The output shaft of a micro hobby servo turns ±95° under 0.157 N m in damp air, takes horns with a 21-tooth, 4.8 mm spline and a 2 mm self-tapping screw, and bears 30 N of downward push. From its axis at the deck face (y toward the lead, z up), a 7-tooth acetal pinion of module 0.4, pressure angle 25°, profile shift 0.2 module, tip diameter 3.72 mm, drives it 23:7 from y -5.9 over z 4.8 to 8.6; a cover collar, up to 6.7 mm outside and 4.91 mm inside at z 6.7, narrows to a 4.84 mm bore at z 10.7; stop ribs 14° wide stand above z 8.7, centred 118° either side of +y, in a room 9.9 mm across with its roof at z 9.65. Below, it passes a loose gear (1.5 mm bore with a 0.2 mm chamfer, top at z 4.9) and a 1.5 mm deck bore, and turns a potentiometer's 1.46 mm D-socket from z -1.35 to -4.75, its flat 0.36 mm from the axis and 47° clockwise of +y at mid travel; 2,000,000 a year.

One acetal moulding joins spline, journal, wheel and stem, so no joint between them can slip. Acetal keeps its strength in damp air. The 23 teeth have a 3.6 mm face, because the mesh carries 0.157 N m / 4.52 mm = 34.7 N.

The journal stands in a groove in the wheel that takes the cover's collar, which puts the bearing beside the tooth force. The stem is 1.46 mm thick, has a flat for the potentiometer and ends in a point that finds its way through the bores.

A nib 0.9 mm high stands on the wheel, pointing to +y at mid travel. It spans 31°, so with the 14° ribs it stops at 95° each way. Since the wheel never makes a full turn, some teeth stay idle. The nib stands on three of them, and a flat for the mould's gate crosses three more. The spline is 3.2 mm long, with a 1.6 mm hole for the horn screw.

The part in CadQuery (millimetres):

```python
"""Output gear. Spline, journal, wheel and stem in one piece, with the gate's flat on +X. At mid travel the nib faces away from the driving pinion.

The origin is on the axis at the wheel's underside, 5 mm above the deck face, and at mid travel +X points 47° clockwise of the brief's +y.
Names in _Z are heights above the case's base, where the deck face is at 16.
"""

from math import acos, atan2, cos, hypot, pi, radians, sin, sqrt, tan
import cadquery as cq

DRAFT = 0.5
SLOPE = tan(radians(DRAFT))
WALL = 1.05
DECK_Z = 16
TURRET_Z = 26.7
UNDER_DECK_Z = DECK_Z - WALL
LEAD_IN = 0.3
EDGE_BREAK = 0.15
END_PLAY = 0.1
RUNNING_PLAY = 0.04
STAGES = [(0.2, 9, 48), (0.25, 9, 39), (0.3, 9, 31), (0.4, 7, 23)]
PRESSURE_ANGLE = 25
PINION_SHIFTS = [0.8, 0.9, 0.35, 0.2]  # in modules
TIP_CLEARANCE, BACKLASH = 0.2, [0.3, 0.2, 0.05, 0.05]  # in modules; the bearings' play adds 0.1 or more to the backlash
SWELL = [0.04, 0.04, 0, 0]  # how far a pair grows together in room air
PINION_TIP_D, WHEEL_TIP_D = [2.39, 3.04, 3.48, 3.72], [9.5, 9.76, 9.44, 9.5]
MOTOR_TO_PIN, PIN_TO_OUTPUT = 5.55, 5.9  # under the standard 5.7 and 6, so that the wheels clear the walls
CENTRES = [MOTOR_TO_PIN] + 3 * [PIN_TO_OUTPUT]
WHEEL_T, WHEEL_GAP, DECK_GAP = [0.7, 1.4, 1.9, 3.6], 0.2, 0.4
WHEEL_Z = [DECK_Z + DECK_GAP + k * WHEEL_GAP + sum(WHEEL_T[:k]) for k in range(4)]
STEM_BORE = 1.5
STEM_D = STEM_BORE - RUNNING_PLAY
SPLINE_D, SPLINE_ROOT_D, SPLINE_TEETH, SPLINE_Z = 4.8, 4.35, 21, 29.9
HORN_HOLE_D, HORN_HOLE_DEPTH = 1.6, 6.5
STEM_END_Z, STEM_ROOT_R, STEM_TIP_D, STEM_POINT_L = 11.9, 0.2, 0.6, 0.7
STEM_FLAT = 0.4  # from the axis
COLLAR_Z = 22.7
GROOVE_R = 3.43
JOURNAL_R = SPLINE_D / 2 + (TURRET_Z - COLLAR_Z) * SLOPE  # at the collar's tip; journal and bore have the same draft
OUTPUT_PITCH = 360 / STAGES[3][2]
NIB_R = 3.5
NIB_OUTER_R = 4.8
NIB_H = 0.9
NIB_ANGLE = 2 * OUTPUT_PITCH
GATE_FLAT, GATE_PAD_H, GATE_TO_NIB = 4.4, 1.4, 3 * OUTPUT_PITCH


def sector(r_in, r_out, middle, angle):
    """Part of a ring, centred on the direction middle."""
    start, mid, end = (radians(middle + side * angle / 2) for side in (-1, 0, 1))
    return (
        cq.Workplane("XY")
        .moveTo(*polar(r_in, start))
        .lineTo(*polar(r_out, start))
        .threePointArc(polar(r_out, mid), polar(r_out, end))
        .lineTo(*polar(r_in, end))
        .threePointArc(polar(r_in, mid), polar(r_in, start))
        .close()
    )


def polar(r, angle):
    return (r * cos(angle), r * sin(angle))


def involute(angle):
    return tan(angle) - angle


def involute_gear(stage, teeth, shift, tip_r, mate_teeth, mate_tip_r):
    """Outline of a spur gear with a tooth on +X. Where the mate's tips leave the flank, it runs on smoothly into a round root."""
    module, centres, alpha = STAGES[stage][0], CENTRES[stage] - SWELL[stage], radians(PRESSURE_ANGLE)
    base_r, mate_base_r = (module * count / 2 * cos(alpha) for count in (teeth, mate_teeth))
    line_of_action = sqrt(centres ** 2 - (base_r + mate_base_r) ** 2)
    foot_r = hypot(base_r, max(0, line_of_action - sqrt(mate_tip_r ** 2 - mate_base_r ** 2)))
    root_r = centres - mate_tip_r - module * TIP_CLEARANCE
    half_at_base = (pi / 2 + 2 * shift * tan(alpha) - BACKLASH[stage] / 2) / teeth + involute(alpha)
    radii = [foot_r + (tip_r - foot_r) * (k / 4) ** 1.5 for k in range(5)]
    flank = [(r, half_at_base - involute(acos(base_r / r))) for r in radii]
    step, tip_half = 2 * pi / teeth, flank[-1][1]
    gap_half = step / 2 - flank[0][1]
    foot, lean = cq.Vector(*polar(foot_r, gap_half)), acos(base_r / foot_r) + gap_half
    pull = foot - cq.Vector(1, tan(lean)) * ((foot.x - root_r) * 4 / 3)
    root = [(point.Length, side * atan2(point.y, point.x)) for point, side in ((foot, -1), (pull, -1), (pull, 1), (foot, 1))]
    outline = cq.Workplane("XY")
    for middle in (k * step for k in range(teeth)):
        outline = (
            outline.spline([polar(r, middle - half) for r, half in flank])
            .threePointArc(polar(tip_r, middle), polar(tip_r, middle + tip_half))
            .spline([polar(r, middle + half) for r, half in reversed(flank)])
            .bezier([polar(r, middle + step / 2 + angle) for r, angle in root])
        )
    return outline.close()


def wheel_outline(stage):
    """The wheel takes the shift that its pinion and the centre distance leave."""
    module, pinion, teeth = STAGES[stage]
    alpha = radians(PRESSURE_ANGLE)
    working = acos(module * (pinion + teeth) / 2 * cos(alpha) / CENTRES[stage])
    shift = (involute(working) - involute(alpha)) * (pinion + teeth) / (2 * tan(alpha)) - PINION_SHIFTS[stage]
    return involute_gear(stage, teeth, shift, WHEEL_TIP_D[stage] / 2, pinion, PINION_TIP_D[stage] / 2)


def turned(points):
    """A solid of revolution about the Z axis, from (radius, height) points."""
    return cq.Workplane("XZ").polyline(points).close().revolve(360, (0, 0, 0), (0, 1, 0))


face, groove_floor = WHEEL_T[3], COLLAR_Z - END_PLAY - WHEEL_Z[3]
journal_top, top, stem_l = TURRET_Z - WHEEL_Z[3], SPLINE_Z - WHEEL_Z[3], WHEEL_Z[3] - STEM_END_Z

gear = wheel_outline(3).extrude(face)

# The journal stands in a groove that takes the cover's collar
groove = turned([
    (0, groove_floor),
    (GROOVE_R - (face - groove_floor) * SLOPE, groove_floor),
    (GROOVE_R, face),
    (0, face),
])
journal = turned([
    (0, groove_floor),
    (JOURNAL_R + END_PLAY * SLOPE, groove_floor),
    (SPLINE_D / 2, journal_top),
    (SPLINE_D / 2, top),
    (0, top),
]).faces(">Z").edges().chamfer(LEAD_IN)
gear = gear.cut(groove).union(journal)

# Serrations: V grooves down to the top of the cover
depth = (SPLINE_D - SPLINE_ROOT_D) / 2
serration = (
    cq.Workplane("XY")
    .polyline([(0, -depth / 4), (1.2 * depth, -1.3 * depth), (1.2 * depth, 1.3 * depth), (0, depth / 4)])
    .close()
    .extrude(top - journal_top)
    .val()
)
serrations = (
    cq.Workplane("XY", origin=(0, 0, journal_top))
    .polarArray(SPLINE_ROOT_D / 2, 0, 360, SPLINE_TEETH)
    .eachpoint(lambda loc: serration.moved(loc), True)
)
gear = gear.cut(serrations)

# The stop nib stands on three teeth that never come into mesh
gear = gear.union(sector(NIB_R, NIB_OUTER_R, GATE_TO_NIB, NIB_ANGLE).extrude(face + NIB_H))

# The next three, idle too, are joined at their feet and topped for the gate
gear = gear.union(sector(NIB_R, NIB_OUTER_R, 0, 2 * OUTPUT_PITCH).extrude(GATE_PAD_H))
gear = gear.cut(
    cq.Workplane("XY", origin=(GATE_FLAT, 0, 0)).box(WALL, WHEEL_TIP_D[3], face, centered=(False, True, False))
)

gear = (
    gear.faces(">Z")
    .workplane(origin=(0, 0, top))
    .cskHole(HORN_HOLE_D, HORN_HOLE_D + 2 * EDGE_BREAK, 90, HORN_HOLE_DEPTH)
)

# Stem, with the flat that keys the potentiometer. Its point runs in past the flat, and so gives that a ramp too.
stem = turned([
    (0, 0),
    (STEM_D / 2, 0),
    (STEM_D / 2, STEM_POINT_L - stem_l),
    (STEM_TIP_D / 2, -stem_l),
    (0, -stem_l),
])
gear = (
    gear.union(stem)
    .edges(cq.selectors.BoxSelector((-STEM_D, -STEM_D, -0.1), (STEM_D, STEM_D, 0.1)))
    .fillet(STEM_ROOT_R)
)
gear = gear.cut(
    cq.Workplane("XY", origin=(STEM_FLAT + STEM_D / 2, 0, -stem_l))
    .box(STEM_D, STEM_D, UNDER_DECK_Z - STEM_END_Z, centered=(True, True, False))
)

result = gear
```
